- This fairing joins the body of a small aircraft to its removable right wing, behind x 522.
- Datum: x aft, y right, z up from the ground, in mm.
- Body side: half width 58 at x 522, 30 at x 758. From it stand an 8.5 spigot, 10 long, round the rear spar, and a 4 mm peg, 4 long, at x 688, z 57.
- Rear spar: 6 mm tube at x 609, z 58, sliding through.
- Front fairing joins at x 522.
- Wing face at y 151: section 25 thick, trailing edge at x 711.
- Servo socket, 9.6 x 17 x 4, in that face at x 539, z 55.
- A 3 mm hinge rod stands 5 mm out of the wing at x 650, z 57, swept 16 degrees forward, so its free end points inboard and aft.
- The elevon adds up to 13 N of air load.
- Make 100 a year, for use down to -20 °C.

What settles this part is fit: it must line up with both the body and a wing that comes off. It is a hollow PA12 powder print with a 0.75 mm skin, as its surface curves both ways.

- An inner rib, 0.8 mm thick, follows the body's side with 0.1 mm left for glue.
- An 8.8 mm socket takes the spigot, which carries the shear. The peg enters a slot, 5.5 x 4.3 mm, that points at the spar. It stops rotation and lets the distance between the two vary with the print.
- The spar's bore is 6.3 mm with a small lead-in at the wing face.
- A 6.2 mm pocket clears the hinge rod's end. It leaves about 1 mm to its floor, so the rod never holds the wing off its face.
- The servo socket sits in a thickened block at the face, where it meets the wing's plug.
- Windows in the ribs pass the leads and let the powder out.

The model, in build123d:

```python
"""Right rear wing root."""

import functools
import math
from build123d import *

SKIN = 0.75
FLANGE = 0.8
PLAY, GLUE = 0.3, 0.1  # on the diameter of a printed hole; a glue line
PILOT_WALL, PILOT_LAP = 1.1, 10  # a spar's sleeve runs on across a glued seam, into a socket
HULL = [(6, 19, 60, 82, 71), (10, 29, 53, 85, 68), (18, 37, 46, 89, 65), (35, 46, 38, 95, 62), (70, 59, 24, 106, 57),
        (115, 72, 9, 118, 52), (185, 79, 1, 129, 48), (270, 78, 0.4, 134, 47), (390, 73, 0.4, 131, 47), (490, 62, 4, 122, 50),
        (590, 50, 11, 115, 56), (685, 39, 22, 110, 63), (755, 30, 36, 106, 70), (795, 28, 41, 103, 72), (822, 26, 49, 100, 74)]
FULL_ABOVE, FULL_BELOW = 2.7, 3.8  # 2 is an ellipse, 6 nearly a square
NOSE_X, TAIL_X = HULL[0][0], HULL[-1][0]
PLATE = 1.9  # the motor plate's sheet, 0.075 inch
SEAMS = (NOSE_X, 106, 270, 522, 758, TAIL_X - PLATE)  # glued lengths that fit the printer's room
WING_Z, CAMBER, EDGE = 57, 0.12, 0.9  # EDGE: thickness of a trailing edge
JOINT_Y = 151
ROOT = [(21, 305, 749, 42, 20), (45, 328, 742, 41, 20), (70, 358, 735, 39, 19), (83, 379, 731, 37, 18), (98, 402, 727, 34, 15),
        (108, 414, 724, 32, 12), (122, 425, 720, 29, 7), (137, 431, 715, 26, 3), (JOINT_Y, 433, 711, 25, 1)]
END_RIB, MID_RIB_Y = 0.8, 104
ROOT_FLANGE, RIB_RIM = 8, 3.5  # what the windows leave of the rib that is glued to the fuselage, and of the others
ROOT_WINDOWS, MID_WINDOWS = ((411, 426), (453, 456), (541, 586), (630, 662)), ((433, 459), (502, 504), (542, 588), (626, 680))
END_WINDOWS = ((557, 594), (622, 638))
PEGS, PEG_D, PEG_LENGTH, PEG_SLOT = ((394, 45), (688, WING_Z)), 4, 4, 5.5  # x and z; they clock the wing roots on the fuselage
REAR_SPAR_X = 609
REAR_SPAR_Z = 58
REAR_SPAR_D = 6
REAR_SPAR_LENGTH = 440
SPAR_END, SPAR_LEAD_IN = 1.5, 1.5  # room at each end of a spar, and the cone at the mouth of its bore
LEAD_X = 539
LEAD_Z = 55
SERVO_SOCKET = (9.6, 17, 4)
HINGE_X, HINGE_SWEEP = 650, 16
HINGE = Location((HINGE_X, JOINT_Y, WING_Z), (0, 0, HINGE_SWEEP))  # x aft, y along the hinge
HINGE_WAY = Vector(0, 1, 0).rotate(Axis.Z, HINGE_SWEEP)
HINGE_ROD_FROM = -6


def blend(rows, at):
    """The row at any place, on curves that pass through the given rows and never overshoot them."""
    rates = [[(v - u) / (b[0] - a[0]) for u, v in zip(a, b)] for a, b in zip(rows, rows[1:])]
    slopes = [rates[0], *([2 * p * q / (p + q) if p * q > 0 else 0 for p, q in zip(a, b)] for a, b in zip(rates, rates[1:])), rates[-1]]
    k = sum(at > row[0] for row in rows[1:-1])
    h = rows[k + 1][0] - rows[k][0]
    t = (at - rows[k][0]) / h
    return [(1 + 2 * t) * (1 - t) ** 2 * a + t * (1 - t) ** 2 * h * p + t * t * (3 - 2 * t) * b + t * t * (t - 1) * h * q
            for a, b, p, q in zip(rows[k], rows[k + 1], slopes[k], slopes[k + 1])]


def steps(first, last, count):
    return [first + (last - first) * k / count for k in range(count + 1)]


def curve(points, tangents=None):
    return Edge.make_spline(points, tangents, parameters=list(range(len(points))), scale=False)


def on_hull(x, angle, inset=0.0):
    """A point of the fuselage at x, so many degrees up from the right side, and inset under the skin."""
    c, s = math.cos(math.radians(angle)), math.sin(math.radians(angle))
    n = FULL_ABOVE if s > 0 else FULL_BELOW
    r = (abs(c) ** n + abs(s) ** n) ** (-1 / n)

    def at(place):
        _, half, belly, back, mid = blend(HULL, place)
        high = back - mid if s > 0 else mid - belly
        normal = Vector(0, math.copysign(abs(c) ** (n - 1), c) / half, math.copysign(abs(s) ** (n - 1), s) / high)
        return Vector(x, half * r * c, mid + high * r * s), normal.normalized()

    point, normal = at(x)
    slope = (at(x + 1)[0] - at(x - 1)[0]).dot(normal) / 2
    return point - normal * inset * math.hypot(1, slope)


def section(x, inset=0.0):
    halves = []
    for start, way in ((0, 1), (180, -1)):
        rise = (on_hull(x, start + 1, inset) - on_hull(x, start, inset)).length * 15
        halves.append(curve([on_hull(x, a, inset) for a in steps(start, start + 180, 12)], [(0, 0, way * rise), (0, 0, -way * rise)]))
    return Wire(halves)


@functools.cache
def hull(number, inset=0.0):
    """One of the five lengths of the fuselage, solid."""
    first, last = SEAMS[number], SEAMS[number + 1]
    places = [first + (last - first) * t ** 1.5 for t in steps(0, 1, 6)] if number == 0 else steps(first, last, 3)
    return Solid.make_loft([section(x, inset) for x in places])


def surface(row, s, side, camber=0.0, wall=0.0, swept=1.0):
    """Height of a reflexed section's upper or lower side at the fraction s of its chord, or of the room inside its wall;
    swept thickens the wall where the leading edge runs at a slant."""
    _, lead, trail, thick, droop = row

    def outside(s):
        half = 5 * thick * (0.2969 * math.sqrt(s) - 0.126 * s - 0.3516 * s ** 2 + 0.2843 * s ** 3 - 0.1036 * s ** 4) + EDGE / 2 * s
        return camber * (trail - lead) * s * (1 - s) * (0.75 - s) - droop * (1 - s) ** 5 + side * half

    slope = (outside(s * 1.01) - outside(s * 0.99)) / (0.02 * s * (trail - lead)) if wall else 0
    return outside(s) - side * wall * math.hypot(1, slope * swept)


def foil(row, nose=0.0, **shape):
    """A wing section across y. With a wall, the room inside it, which begins nose behind the leading edge."""
    y, lead, trail, *_ = row
    last = max(s for s in steps(0.5, 1, 500) if surface(row, s, 1, **shape) - surface(row, s, -1, **shape) > 0.8) if nose else 1
    places = [u * u for u in steps(math.sqrt(nose / (trail - lead)), math.sqrt(last), 9)]
    upper, lower = ([Vector(lead + s * (trail - lead), y, surface(row, s, side, **shape)) for s in places] for side in (1, -1))
    edges = [curve(upper), Edge.make_line(upper[-1], lower[-1]), curve(lower[::-1])]
    return Wire(edges + [Edge.make_line(lower[0], upper[0])] if nose else edges)


def lifting(rows, places=None, **shape):
    """A wing, canard or fin about z = 0, through its rows or through sections at the given places."""
    rows = [blend(rows, y) for y in places] if places else rows
    return Solid.make_loft([foil(row, **shape) for row in rows], ruled=len(rows) == 2)


def wing(rows, places=None, **shape):
    return Pos(0, 0, WING_Z) * lifting(rows, places, camber=CAMBER, **shape)


ROOT_PLACES = (21, 48, 70, 87, 104, 120, 135, JOINT_Y)


def block(x0, x1, y0=-600, y1=600, z0=-50, z1=300):
    return Solid.make_box(x1 - x0, y1 - y0, z1 - z0, Plane(origin=(x0, y0, z0)))


def bar(start, way, d, length):
    return Solid.make_cylinder(d / 2, length, Plane(origin=start, z_dir=way))


def collar(start, way, d0, d1, length):
    return Solid.make_cone(d0 / 2, d1 / 2, length, Plane(origin=start, z_dir=way))


def length_of(number, less=0.0):
    return block(SEAMS[number] + less, SEAMS[number + 1] - less)


def spar_hole(x, z, d, length):
    return bar((x, -length / 2 - SPAR_END, z), (0, 1, 0), d + PLAY, length + 2 * SPAR_END)


def spar_mouth(x, z, d, way, size=SPAR_LEAD_IN, y=JOINT_Y):
    """The lead-in of a spar's bore; way points into the piece."""
    return collar((x, y, z), (0, way, 0), d + PLAY + 2 * size, d, 1.4 * size + PLAY)


def pilot_d(d):
    return d + PLAY + 2 * PILOT_WALL


def socket(x, z, d, first, last, wall=0.0):
    """Takes a spigot of d; with a wall, its boss."""
    return bar((x, first, z), (0, 1, 0), d + PLAY + 2 * wall, last - first)


def side_at(x):
    return blend(HULL, x)[1]


def rib_windows(rows, spans, rim, y=None):
    """Windows through the rib at y, or through the one on the fuselage's side. Each has two round ends, and keeps rim from the skin's face."""
    tools = []
    for span in spans:
        ends = []
        for x in span:
            row = blend(rows, y or side_at(x))
            top, bottom = (WING_Z + surface(row, (x - row[1]) / (row[2] - row[1]), side, CAMBER, rim) for side in (1, -1))
            ends.append((Vector(x, y - 1.5 if y else 0, (top + bottom) / 2), (top - bottom) / 2))
        (a, front), (b, rear) = ends
        way = (b - a).normalized()
        up, down = (way.rotate(Axis.Y, side * math.degrees(math.acos((front - rear) / (b - a).length))) for side in (-1, 1))
        outline = Wire([Edge.make_three_point_arc(a + down * front, a - way * front, a + up * front), Edge.make_line(a + up * front, b + up * rear),
                        Edge.make_three_point_arc(b + up * rear, b + way * rear, b + down * rear), Edge.make_line(b + down * rear, a + down * front)])
        tools.append(Solid.extrude(Face(outline), (0, 3 if y else MID_RIB_Y, 0)))
    return tools


def within(number, places):
    return [place for place in places if SEAMS[number] < place[0] < SEAMS[number + 1]]


def root_windows(number):
    """Through the fuselage's side and the wing root's inner rib; the leads pass here."""
    return rib_windows(ROOT, within(number, ROOT_WINDOWS), ROOT_FLANGE)


def wing_root(number, x, z, d, fittings):
    """One of the two lengths of the root fairing, on the spar at x, z. Its inner rib is glued to the fuselage, for the printer's room"""
    flange_rib = hull(number, -GLUE - FLANGE) - root_windows(number)
    mouth, (peg_x, peg_z) = side_at(x) + PILOT_LAP, within(number, PEGS)[0]
    with BuildPart() as room:
        add(wing(ROOT, ROOT_PLACES, wall=SKIN, nose=2.4, swept=2.4))
        add(block(SEAMS[number] + FLANGE, SEAMS[number + 1] - FLANGE, 0, JOINT_Y - END_RIB), mode=Mode.INTERSECT)
        add(flange_rib, mode=Mode.SUBTRACT)
        add([socket(x, z, pilot_d(d), 0, mouth, FLANGE), block(x - SKIN / 2, x + SKIN / 2, 0, mouth - 0.5)], mode=Mode.SUBTRACT)
        add([block(0, TAIL_X, MID_RIB_Y, MID_RIB_Y + SKIN), *fittings], mode=Mode.SUBTRACT)
    with BuildPart() as root:
        add(wing(ROOT, ROOT_PLACES))
        add(length_of(number), mode=Mode.INTERSECT)
        add(hull(number, -GLUE), mode=Mode.SUBTRACT)
        add(room.part, mode=Mode.SUBTRACT)
        with BuildSketch(Plane.YZ.offset(SEAMS[3])):
            for y, up, high in ((82, 2, 24), (127, 2.5, 17)):
                with Locations((y, WING_Z + up)):
                    SlotOverall(37, high)
        extrude(amount=2, both=True, mode=Mode.SUBTRACT)
        add([*rib_windows(ROOT, within(number, MID_WINDOWS), RIB_RIM, MID_RIB_Y), *rib_windows(ROOT, within(number, END_WINDOWS), RIB_RIM, JOINT_Y)], mode=Mode.SUBTRACT)
        add(socket(x, z, pilot_d(d), 0, mouth + 1), mode=Mode.SUBTRACT)
        with BuildSketch(Plane.XZ):  # the peg's slot points at the spar, and takes the scatter of their distance
            with Locations((peg_x, peg_z)):
                SlotOverall(PEG_SLOT, PEG_D + PLAY, math.degrees(math.atan2(z - peg_z, x - peg_x)))
        extrude(amount=-side_at(peg_x) - PEG_LENGTH, mode=Mode.SUBTRACT)
    return root.part


@functools.cache
def make_right_rear_wing_root():
    wide, _, high = SERVO_SOCKET
    holder = block(LEAD_X - wide / 2 - 1.3, LEAD_X + wide / 2 + 1.3, JOINT_Y - 8, JOINT_Y, z1=LEAD_Z + high / 2 + 1.3)
    rod_end = HINGE.position + HINGE_WAY * HINGE_ROD_FROM
    stop = Vector((HINGE_X + rod_end.X) / 2, rod_end.Y - 0.6, WING_Z)  # a pocket for the end by which the hinge rod is drawn
    with BuildPart() as root:
        add(wing_root(3, REAR_SPAR_X, REAR_SPAR_Z, REAR_SPAR_D,
                      [bar((REAR_SPAR_X, JOINT_Y, REAR_SPAR_Z), (0, -1, 0), REAR_SPAR_D + 3, 6), holder, bar(stop - Vector(0, 1.2, 0), (0, 1, 0), 8.2, 9)]))
        add([spar_hole(REAR_SPAR_X, REAR_SPAR_Z, REAR_SPAR_D, REAR_SPAR_LENGTH), bar(stop, (0, 1, 0), 6.2, 9)], mode=Mode.SUBTRACT)
        add(spar_mouth(REAR_SPAR_X, REAR_SPAR_Z, REAR_SPAR_D, -1, 0.5), mode=Mode.SUBTRACT)
        with Locations((LEAD_X, JOINT_Y, LEAD_Z)):
            Box(wide + PLAY, 18, high + PLAY, mode=Mode.SUBTRACT)
    return root.part


result = make_right_rear_wing_root()
```
